Clear plastic covers under a robot's base plate are each held up against a foam seal by screws through their sides. This part gives such a screw its hold. Take the corner where the plate's underside meets the cover's inner face as datum: the plate has an M5 thread 14 mm inward, and the cover, 2.5 mm thick and leaning inward by 3° as it goes down, has a 6.5 mm hole for an M6 screw 14 mm below the plate. Nobody can reach behind the cover once it is on, the cover comes off for service, and 900 of these are needed a year.

The two screws stand nearly square to each other, so a bent angle joins them with the least work. I laser-cut it from 2 mm 5052 sheet, which takes an inside radius of 2, and bend it once. The bend closes to 87°, so that the leg lies flat against the leaning cover and the screw doesn't distort it.

Two millimetres of sheet would hold only two turns of an M6 thread. The leg therefore has an 8.75 mm hole for a self-clinching nut, pressed in before assembly, and the cover's screw needs no hand behind it.

The foot is 22 long with a 5.5 mm clearance hole, the leg 24 and the width 18. That leaves more than 4 mm of metal round the nut's hole.

The part in CadQuery (millimetres):

```python
"""Guard lug. Bent angle: its foot lies under the plate, its leg against the guard, which is toward +x."""

import math
import cadquery as cq

CLEARANCE = {3: 3.4, 4: 4.5, 5: 5.5, 6: 6.6, 8: 9}
PLATE_T = 20
GUARD_WALL = 2.5
GUARD_DRAFT = 3  # the walls lean in, so that they leave the forming tool
GUARD_SCREW_DROP = 34
LUG_T = 2
LUG_W = 18
LUG_LEG = 24
LUG_FOOT = 22
LUG_HOLE = 14
LUG_BEND = 2
CLINCH_HOLE = 8.75


def sin(degrees):
    return math.sin(math.radians(degrees))


def cos(degrees):
    return math.cos(math.radians(degrees))


def tan(degrees):
    return math.tan(math.radians(degrees))


GUARD_SCREW_Z = PLATE_T - GUARD_SCREW_DROP

LUG_NUT = cq.Plane(
    origin=(
        GUARD_SCREW_Z * tan(GUARD_DRAFT) + GUARD_WALL * sin(GUARD_DRAFT) * tan(GUARD_DRAFT),
        0,
        GUARD_SCREW_Z + GUARD_WALL * sin(GUARD_DRAFT),
    ),
    xDir=(0, 1, 0),
    normal=(-cos(GUARD_DRAFT), 0, sin(GUARD_DRAFT)),
)

lean, inset = tan(GUARD_DRAFT), LUG_T / cos(GUARD_DRAFT)
tip = (-LUG_LEG * sin(GUARD_DRAFT), -LUG_LEG * cos(GUARD_DRAFT))
heel = (tip[0] - LUG_T * cos(GUARD_DRAFT), tip[1] + LUG_T * sin(GUARD_DRAFT))
inner = (-inset - LUG_T * lean, -LUG_T)

lug = (
    cq.Workplane("XZ")
    .polyline([(-LUG_FOOT, 0), (0, 0), tip, heel, inner, (-LUG_FOOT, -LUG_T)])
    .close()
    .extrude(LUG_W / 2, both=True)
    .edges(cq.selectors.NearestToPointSelector((0, 0, 0)))
    .fillet(LUG_BEND + LUG_T)
    .edges(cq.selectors.NearestToPointSelector((inner[0], 0, inner[1])))
    .fillet(LUG_BEND)
)

foot_hole = cq.Workplane("XY").center(-LUG_HOLE, 0).circle(CLEARANCE[5] / 2).extrude(-LUG_T)
nut_hole = (
    cq.Workplane(LUG_NUT)
    .workplane(offset=LUG_T)
    .circle(CLINCH_HOLE / 2)
    .extrude(3 * LUG_T / 2, both=True)
)

result = lug.cut(foot_hole).cut(nut_hole)
```
